- Job: carry a track's front idler on a fork and slide fore and aft to set the tension.
- Datum: the slider's front face in the working position, with distances to the rear.
- The fork's 10 mm base plate, 104 x 56 mm, sits against the front face. The idler's axle is 94 mm ahead of it.
- A fixed square sheath, 52 x 52 mm inside, runs from 45 to 140 mm.
- An end plate with an M16 tension screw closes the rear end. The screw's fixed anchor stands at 245 mm.
- Travel: 45 mm back, to change the track, and 10 mm forward, as the track stretches. The sheath must stay full throughout.
- Worst load, reversing at peak torque: 2,700 N backward and 1,450 N downward at the idler.
- Grit and water. 600 a year.

A square section keeps the fork from turning without a key. I take stock 50 x 50 x 3 mm box tube in S235, which has 1 mm of clearance on each side of the sheath. Grit can work through that, and the tension screw takes up the play lengthwise.

The length follows from the travel: 45 mm to draw back, 95 mm in the sheath and 10 mm to move forward make 150 mm. At the forward limit the slider's rear end is just level with the sheath's, so the sheath is always full.

Bending is worst there, with the idler 149 mm ahead of the sheath: 1,450 x 149 = 216 N m. Over 8,000 mm³ that is 27 MPa, and the backward thrust adds 5 MPa. Both ends are sawn square, for welding to flat plates. At the front that alone falls short: a 3 mm fillet round the tube meets the sheath's mouth, which is only 1 mm away from the tube, and stops the slider 2 mm early, at 43 mm back instead of 45. So the front end has a 2 mm x 45° bevel all round the outside, with the weld laid in it and ground flush with the tube, and the slider draws back the full 45 mm. That weld carries 1,450 x 94 = 136 N m at about 24 MPa.

CAD program (CadQuery, mm):

```python
"""Slider."""

import cadquery as cq

WALL = 3
SLIDER = 50
SLIDER_LEN = 150
BEVEL = 2  # takes the front weld, which is ground flush to enter the sheath
wide = SLIDER
high = SLIDER
length = SLIDER_LEN
wall = WALL

bore = (
    cq.Workplane("YZ")
    .rect(wide - 2 * wall, high - 2 * wall)
    .extrude(length)
    .edges("|X")
    .fillet(1)
)

tube = (
    cq.Workplane("YZ")
    .rect(wide, high)
    .extrude(length)
    .edges("|X")
    .fillet(wall + 1)
    .faces("<X")
    .edges()
    .chamfer(BEVEL)  # front end, outside only
    .cut(bore)
)

result = tube
```
